The end wheels of a competition robot turn on fixed 3/8 inch bolts between two rails. This part keeps a wheel's outer bearing at its distance from the outer rail.

- Datum: the rail's inner face, 3 mm sheet with a 9.7 mm hole. The end of the bearing's inner ring lies 22.7 mm from it.
- The inner ring is 14 mm outside. It stands only 0.4 mm proud of the bearing's flange, which is 24.6 mm across and turns with the wheel.
- The bolt's plain shank is 9.525 mm.
- On two of the four wheels a turning pulley surrounds the part, with a 25 mm hole.
- The part stands still and passes on the bolt's clamping force; allow 5 kN.
- Used indoors, on carpet.
- Four a year.

This is a plain sleeve, and the only real choice is how thick to make it. It must press on the bearing's inner ring and nothing else. A larger face would run 0.4 mm from the turning flange, where a little dirt would make it rub. So the outside is 14 mm, the same as the ring.

The bore is 9.7 mm, which slides over the shank with 0.175 mm to spare. The length is 22.7 mm.

With the outer edges broken 0.3 mm, the end face is about 67 mm². At 5 kN that is 75 MPa, well under the yield of 6061-T6, so steel would only add weight.

It's turned from bar, drilled, parted off and faced. Facing matters most, since an end out of square would tilt the bearing's ring.

CAD program (build123d, mm):

```python
"""Outer axle spacer."""

from functools import cache
from build123d import *

THICK = 3
HEX_S = 9.525
HEX_L = 12.7
EDGE = 0.3  # chamfer on the outer edges
BEARING_FLANGE = 1.6
BEARING_BODY = {HEX_S: 5.55, HEX_L: 6.35}
RING_PROUD = 0.4
RING_OUT, RING_IN, LARGE_RING_IN = (width + RING_PROUD for width in (BEARING_FLANGE, BEARING_BODY[HEX_S], BEARING_BODY[HEX_L]))
INNER_WEB = 231
STANDOFF_L = 85.7
BAY_IN = INNER_WEB + THICK
BAY_OUT = BAY_IN + STANDOFF_L
WHEEL_W = 25.4
WHEEL_X = 269.6


def add_round(d, z0, z1, mode=Mode.ADD, at=(0, 0)):
    with Locations((*at, (z0 + z1) / 2)):
        Cylinder(d / 2, z1 - z0, mode=mode)


def sleeve(d, bore, length):
    with BuildPart() as part:
        add_round(d, 0, length)
        add_round(bore, 0, length, Mode.SUBTRACT)
    return part.part


def turned_sleeve(d, bore, length):
    with BuildPart() as part:
        add(sleeve(d, bore, length))
        chamfer(part.edges().filter_by(GeomType.CIRCLE).group_by(SortBy.RADIUS)[-1], EDGE)
    return part.part


@cache
def make_outer_axle_spacer():
    return turned_sleeve(14, 9.7, BAY_OUT - RING_OUT - WHEEL_X - WHEEL_W)


result = make_outer_axle_spacer()
```
